- Backbone of a robot hand's palm; 100 a year, indoors, mass matters.
- Datum: x right, y to the back, z to the fingertips; wrist plate's top at z 5.
- Wrist: two 6 mm studs at x 5.4 ± 15.7, y 7.5, seated at z 7 on M3; 3 mm dowel at x 10.4.
- Finger carrier: seats at y 14.3; M2.5 from behind at x ±11.25, z 62 and 71. Its drives, with their screws and leads, take x ±31, z 48 upward, from y -6.
- Fold drive: base at y 16.6, centre x 23, z 33.6; four M1.6 on a 12.8 square. Its 3 mm stop pin stands at x 32.2, y -0.3.
- Thumb bearing: 21 x 4 mm, axis x -13, z 28, from y -0.6. Thumb drive: M2 at x 9.6, z 14.2 and 41.8, on y 20.
- Circuit board 66 x 24 on y 20, centre z 69; leads pass forward below it.
- Covers meet y -3 and y 20.
- Host cables: 6 mm boots at x 39.2, y 5.5, z 10.1 and at x 36, y 14.5, z 7.2; they leave downward, leaning 43.5° and 20° to the right.
- Stops: the thumb's 25 mm turntable, in front of its bearing, reaches back to y -1.7 and turns against a 3 mm lug on its left. The index finger's fork, on its axis at x -22.5, z 82.2, must stop 33° to the left.
- Three fingers together bend it with 7 N m.

Five drives, a bearing and a board must keep their places on one piece, so I mill the frame from a 6061 block and anodise it. A casting would need a tool, and its seats would still be milled.

The frame is 23 mm deep, from y -3 to 20. Bays from the front take the finger and fold drives; the thumb's bay and bearing seat are cut from the back. Behind the finger drives stays a web, 5.7 mm thick, and 2.3 where the board's underside needs relief.

The leads need a slot right across most of that web, at z 47.5 to 56. There the side walls carry the fingers. The right one ends on a 2.8 mm shelf over the fold drive's open bay, so I count the left alone. It is 4.6 mm thick and 23 deep, so 7 N m gives 7,000 / (4.6 x 23² / 6), or 17 MPa.

The web is the weak spot, for it takes the load to that wall as twist. Above the slot it has 24 mm of 2.3 and a 9 mm rim of 5.7, so the shear is about 7,000 x 5.7 / ((24 x 2.3³ + 0.6 x 9 x 5.7³) / 3), or 93 MPa. 6061-T6 yields at about 140 in shear. Bending round the carrier's screws comes on top, so the first frame must be loaded with 7 N m and checked for lasting bend before more are milled.

The fold drive's base keeps 3.4 mm of metal behind it for its screws.

CAD program (CadQuery, mm):

```python
"""Palm frame."""

import math
import cadquery as cq

DEPTH = 16.4
BASE = 20.6
NOSE_R = DEPTH / 2
LEAD_IN = 0.3
CORNER_R = 1.6
WIDE_R = 2.1
WALL = 0.8
WAIST_R = 1.1
SCREW_SQUARE = 12.8
KEY, KEY_H, KEY_PLAY = (8.8, 15.2), 0.5, (0.03, 0.2, 0.1)  # the rib on the fold drive's base, between its four screws, and its play in the frame's groove
PLUG_WINDOW = (7, 5.6)
PLUG_WINDOW_Z = -5.7
BOND_GAP = 0.02  # room for retaining compound at a bearing's ring
END_PLAY = 0.1
WEB_INSIDE = 8.8
WEB_EDGE = 10
WEB_FLAT = 1.8
NECK = 11.2
NECK_R = 1.6


class Thread:
    def __init__(self, d, pitch, core, clear, seat):
        self.d, self.pitch, self.core, self.clear, self.seat = d, pitch, core, clear, seat


M16, M2, M25 = Thread(1.6, 0.35, 1.25, 1.8, 3.3), Thread(2, 0.4, 1.6, 2.4, 4.3), Thread(2.5, 0.45, 2.05, 2.9, 5)
M3 = Thread(3, 0.5, 2.5, 3.4, 6)
FRAME_TAP = 5
ROOT_PITCH = 22.5
ROOTS = {"index": (-ROOT_PITCH, 82.2), "middle": (0, 86), "ring": (ROOT_PITCH, 78)}
SPREAD_RANGE = {"index": (-30, 20), "middle": (-25, 25), "ring": (-20, 30), "little": (-5, 40)}
FOLD_AT = (23, -4, 33.6)
THUMB_X = -13
THUMB_Z = 28
TABLE_BEARING = (15, 21, 4)
TABLE_BEARING_Y = -0.6
STOP_R = 12
STOP_W = 3
STOP_RECESS_D = 28.4
OVERTRAVEL = 3
FOOT_T = 4
FOOT_SCREW = 13.8
RISER_SCREWS_Z = (62, 71)
HOOK_Z = (21.6, 23.5)
FOLD_PIN_AT = (32.2, -0.3)
PALM_BASE = 5
FRAME_FRONT = -3
FRAME_WEB = 14.3
FRAME_BACK = 20
FRAME_WALL = 2.5
PALM_LOWER = [(-37.6, 52, 150), (-36, 30, 60), (-27.5, PALM_BASE, 7), (33.8, PALM_BASE, 8), (49, 19.4, 3.2)]
PALM_RIGHT = 35
FRAME_CREST = [(PALM_RIGHT, 83.8, 3), (22, 86, 20), (9, 86, 3.2), (4, 96.5, 2), (-4, 96.5, 2), (-8.5, 89, 3.2),
               (-22, 89, 20), (-34.7, 87, 2)]  # behind the fingers
RECESS_D = 26.6
WINDOW_X = 14.2
WINDOW_Z = (23.5, 44.3)
WALL_TOP, BAY_FLOOR, POCKET_R = 81, 47.5, 3.2
PALM_SCREWS = [(-30.5, 41), (0.5, 43.3), (-22, 10.5), (15.5, 10.5)]
PALM_SCREW_SEAT = 4.2
THUMB_BAY_W = 22
BACK_SCREWS = [(-31.5, 31), (1, 9), (21, 17.5), (0, 90)]
MAIN_AT = (0, 69)
MAIN_RELIEF = 3.4
MAIN_HOLES = [(-29.5, 8.5), (29.5, 8.5), (0, 0)]
POWER_AT = (39.2, 5.5, 10.1)
POWER_SLOPE = 43.5
DATA_AT = (36, 14.5, 7.2)
DATA_SLOPE = 20
BOOT_D = 6
INLET_BAY = [(24.5, 7.5, POCKET_R), (33.2, 7.5, 6), (44, 17.7, POCKET_R), (24.5, 17.7, POCKET_R)]
INLET_FLOOR, INLET_DEPTH = 2.2, 6.5
WRIST_AT = (5.4, 7.5)
WRIST_SCREW_X = 15.7
STUD_NECK = 6
STUD_Z = (0.1, 1.3, 7)
STUD_TAP = 6
DOWEL, DOWEL_PRESS, WRIST_DOWEL_X = (3, 6), 0.01, 5


def slab(corners, y0, y1):
    """A polygon in x and z, extruded between two depths.

    Its corners (x, z, radius) are rounded; a corner without a radius stays sharp.
    """
    ends = []
    for k, corner in enumerate(corners):
        here, radius = cq.Vector(*corner[:2]), (*corner, 0)[2]
        back, on = ((cq.Vector(*corners[i % len(corners)][:2]) - here).normalized() for i in (k - 1, k + 1))
        half = back.getAngle(on) / 2
        run = radius / math.tan(half)
        crown = here + (back + on).normalized() * (radius / math.sin(half) - radius) if radius else None
        ends.append((here + back * run, crown, here + on * run))
    last = ends[-1][2]
    profile = cq.Workplane("XZ", origin=(0, y1, 0)).moveTo(last.x, last.y)
    for start, crown, end in ends:
        profile = profile.lineTo(start.x, start.y)
        if crown is not None:
            profile = profile.threePointArc((crown.x, crown.y), (end.x, end.y))
    return profile.close().extrude(y1 - y0)


def symmetric(corners):
    """Corners right of the Y axis, followed by their mirror images."""
    return corners + [(-c[0], *c[1:]) for c in reversed(corners)]


def span(u0, u1, v0, v1, radius=0):
    return [(u0, v0, radius), (u1, v0, radius), (u1, v1, radius), (u0, v1, radius)]


def centred(size, radius=0, at=(0, 0)):
    return span(at[0] - size[0] / 2, at[0] + size[0] / 2, at[1] - size[1] / 2, at[1] + size[1] / 2, radius)


def discs(d, places, y0, y1):
    """Round bores at places in x and z, between two depths."""
    return cq.Workplane("XZ", origin=(0, y1, 0)).pushPoints(places).circle(d / 2).extrude(y1 - y0)


def upright(d, places, z0, z1):
    """Round bores at places in x and y, between two heights."""
    return cq.Workplane("XY", origin=(0, 0, z0)).pushPoints(places).circle(d / 2).extrude(z1 - z0)


def turned(profile):
    """A solid of revolution about Z from (diameter, z) corners."""
    return cq.Workplane("XZ").polyline([(d / 2, z) for d, z in profile]).close().revolve(360, (0, 0, 0), (0, 1, 0))


def core_depth(thread, depth):
    return round(depth + 1.6 * thread.pitch, 1)


def seat(d, top, floor, lead=LEAD_IN):
    """A round seat with a lead-in at its mouth."""
    return turned([(0, top), (d + 2 * lead, top), (d, top + math.copysign(lead, floor - top)), (d, floor), (0, floor)])


PATTERN = [(u * SCREW_SQUARE / 2, v * SCREW_SQUARE / 2) for v in (-1, 1) for u in (-1, 1)]


def shifted(points, u, v):
    return [(p[0] + u, p[1] + v) for p in points]


KEY_DEPTH = KEY_H + KEY_PLAY[2]


def web_at(y):
    """Where the bevelled inner face of a finger's fork lies, at y from the fork's centre line; the index stop is cut to it."""
    return -WEB_INSIDE - (WEB_EDGE - WEB_INSIDE) * (y - WEB_FLAT) / (NOSE_R - WEB_FLAT)


TABLE_HOUSING = TABLE_BEARING[1] + BOND_GAP
FOOT_SCREWS = [(BASE + FOOT_T / 2, y) for y in (-FOOT_SCREW, FOOT_SCREW)]
RISER_SCREWS = [(side * ROOT_PITCH / 2, z) for side in (-1, 1) for z in RISER_SCREWS_Z]
THUMB_AT = (THUMB_X, THUMB_Z)
THUMB_BAY = TABLE_BEARING_Y + TABLE_BEARING[2]
FOOT_TAPS = shifted(FOOT_SCREWS, *THUMB_AT)
MAIN_TAPS = shifted(MAIN_HOLES, *MAIN_AT)
FOLD_HOLES = shifted(PATTERN, FOLD_AT[0], FOLD_AT[2])
STUDS, WRIST_DOWEL = [(side * WRIST_SCREW_X, 0) for side in (-1, 1)], (WRIST_DOWEL_X, 0)
DOWEL_FLOOR, FOLD_BAY_FLOOR = PALM_BASE + DOWEL[1] / 2 + 0.5, HOOK_Z[0] - 0.4
RISER_SEAT = FRAME_WEB + 2


def turntable_recess(y0, y1):
    """Round, with the stop lug on its thumb side."""
    lug = (
        cq.Workplane("XZ", origin=(0, y1, 0))
        .center(-STOP_R - 2, 0)
        .slot2D(4 + STOP_W, STOP_W)
        .extrude(y1 - y0)
    )
    return discs(STOP_RECESS_D, [(0, 0)], y0, y1).cut(lug).edges("|Y").edges("<X").fillet(WAIST_R)


def index_stop(y0, y1):
    """The index finger's fork just past its range: the frame's side wall ends there, as its stop."""
    fork = [(0, 0), (-NECK / 2 - END_PLAY, 0), (-NECK / 2 - END_PLAY, -web_at(NECK / 2 + END_PLAY), NECK_R), (-DEPTH, -web_at(DEPTH)), (0, DEPTH)]
    x, z = ROOTS["index"]
    return slab(fork, y0, y1).rotate((0, 0, 0), (0, -1, 0), OVERTRAVEL - SPREAD_RANGE["index"][0]).translate((x, 0, z))


inside = PALM_RIGHT - FRAME_WALL
fold_base = FOLD_AT[1] + BASE
frame = slab([*PALM_LOWER, (PALM_RIGHT, PALM_LOWER[-1][1], 3.4), *FRAME_CREST], FRAME_FRONT, FRAME_BACK)

# From the front: bays for the spread modules and the fold module.
frame = (
    frame.cut(slab(span(-inside, inside, BAY_FLOOR, 100, POCKET_R), FRAME_FRONT, FRAME_WEB))
    .cut(slab(span(-inside, 50, WALL_TOP, 100), FRAME_FRONT, FRAME_WEB))
    .cut(index_stop(FRAME_FRONT, FRAME_WEB))
    .cut(slab(span(WINDOW_X - 0.4, 50, FOLD_BAY_FLOOR, WINDOW_Z[1] + 0.4, POCKET_R), FRAME_FRONT, fold_base))
    .cut(slab(centred((KEY[0] + KEY_PLAY[0], KEY[1] + KEY_PLAY[1]), CORNER_R, (FOLD_AT[0], FOLD_AT[2])), fold_base, fold_base + KEY_DEPTH))
    .cut(turntable_recess(FRAME_FRONT, TABLE_BEARING_Y - WALL).translate((THUMB_X, 0, THUMB_Z)))
)

# From the back: thumb bay with its bearing seat, cable inlet, relief under the main board.
thumb_bay = span(THUMB_X, THUMB_X + BASE + FOOT_T + 1, THUMB_Z - THUMB_BAY_W / 2, THUMB_Z + THUMB_BAY_W / 2, POCKET_R)
bearing_seat = seat(TABLE_HOUSING, THUMB_BAY, TABLE_BEARING_Y).rotate((0, 0, 0), (1, 0, 0), -90)
half = [(inside, BAY_FLOOR + 3, POCKET_R), (inside, WALL_TOP - 11, POCKET_R), (inside - 10, WALL_TOP - 1, POCKET_R)]
relief = slab(symmetric(half), FRAME_BACK - MAIN_RELIEF, FRAME_BACK).cut(
    discs(5, MAIN_TAPS[2:], FRAME_BACK - MAIN_RELIEF, FRAME_BACK)
)
frame = (
    frame.cut(discs(RECESS_D, [THUMB_AT], THUMB_BAY, FRAME_BACK))
    .cut(slab(thumb_bay, THUMB_BAY, FRAME_BACK))
    .cut(bearing_seat.translate((THUMB_X, 0, THUMB_Z)))
    .cut(discs(TABLE_BEARING[1] - 2 * WALL, [THUMB_AT], FRAME_FRONT, THUMB_BAY))
    .cut(slab(INLET_BAY, INLET_FLOOR, FRAME_BACK))
    .cut(relief)
)

# Ways for the leads.
frame = frame.cut(slab(span(-inside, inside - 7, BAY_FLOOR, BAY_FLOOR + 8.5, POCKET_R), FRAME_WEB, FRAME_BACK)).cut(
    slab(centred(PLUG_WINDOW, WIDE_R, (FOLD_AT[0], FOLD_AT[2] - PLUG_WINDOW_Z)), FRAME_WEB, FRAME_BACK)
)
inlet = turned([(0, 6), (BOOT_D, 6), (BOOT_D, -INLET_DEPTH), (0, -INLET_DEPTH - 0.3 * BOOT_D)])
for at, slope in ((POWER_AT, POWER_SLOPE), (DATA_AT, DATA_SLOPE)):
    frame = frame.cut(inlet.rotate((0, 0, 0), (0, 1, 0), 180 - slope).translate(at))

# Screw holes.
frame = frame.cut(discs(M16.clear, FOLD_HOLES, FRAME_WEB, FRAME_BACK))
for thread, places, floor in ((M25, RISER_SCREWS, RISER_SEAT), (M2, PALM_SCREWS, PALM_SCREW_SEAT)):
    frame = frame.cut(discs(thread.clear, places, FRAME_FRONT, FRAME_BACK))
    frame = frame.cut(discs(thread.seat, places, floor, FRAME_BACK))
back_taps = FOOT_TAPS + BACK_SCREWS[:3]
frame = (
    frame.cut(discs(M2.d, MAIN_TAPS + BACK_SCREWS[3:], FRAME_WEB, FRAME_BACK))
    .cut(discs(M2.d, back_taps, FRAME_BACK - FRAME_TAP, FRAME_BACK))
    .cut(discs(M2.core, back_taps, FRAME_BACK - core_depth(M2, FRAME_TAP), FRAME_BACK))
)

# From below: the pull studs, the wrist's dowel and the fold's stop pin.
studs = shifted(STUDS, *WRIST_AT)
frame = (
    frame.cut(upright(STUD_NECK, studs, PALM_BASE, STUD_Z[2]))
    .cut(upright(M3.d, studs, STUD_Z[2], STUD_Z[2] + STUD_TAP))
    .cut(upright(M3.core, studs, STUD_Z[2], STUD_Z[2] + core_depth(M3, STUD_TAP)))
    .cut(upright(DOWEL[0] - DOWEL_PRESS, shifted([WRIST_DOWEL], *WRIST_AT), PALM_BASE, DOWEL_FLOOR))
    .cut(upright(DOWEL[0] - DOWEL_PRESS, [FOLD_PIN_AT], PALM_BASE, FOLD_BAY_FLOOR))
)

result = frame
```
